A robot's round body has a front and a rear cover, whose edges leave an open seam at each side. This piece hides it.
- Both covers have an outside radius of 279 and stand from 152 to 610 above the floor.
- Measured from straight ahead, the front cover ends at 89.8 degrees and the rear one begins at 90.2.
- The rear cover is pulled off straight backward for battery changes, while the front one stays. The piece must stay with the front cover and not hinder this.
- No screw heads may show.
- It is wiped clean with the covers. Twenty are needed a year.

The seam is only 0.4 degrees wide, about 2 mm, but the strip must hold on one side and let go on the other. So it sits off centre. It is 5 degrees wide, 24 mm, with its middle at 88.2 degrees.

That puts 20 mm on the front cover, a broad face for glue, and laps 2.4 mm over the rear cover's edge. The rear cover slides out from under this lap as it goes backward.

I make it of 2 mm ABS, which bonds well to plastic covers, and cut it flat by laser. It is bent hot to an inside radius of 279, so that it lies close along its whole height from 152 to 610. It has no holes.

CAD program (OpenSCAD, mm):

```openscad
// Seam strip. Bonded on the front skin's edge; it laps over the rear skin's.
// z is the round body's axis, with z = 0 on the floor; x points to the strip's middle, which sits 88.2 degrees from straight ahead on the robot.

$fn = 720;

DECK_TOP = 610;
SKIN_T = 2;
SKIN_R = 277;  // the skins' inside
SKIN_Z = 152;
SEAM_HALF = 2.5;
inner = SKIN_R + SKIN_T;
width = SKIN_T;
half = SEAM_HALF;
low = SKIN_Z;
high = DECK_TOP;

module wall() {
    rotate([0, 0, -half])
        rotate_extrude(angle = 2 * half)
            translate([inner, low])
                square([width, high - low]);
}

wall();
```
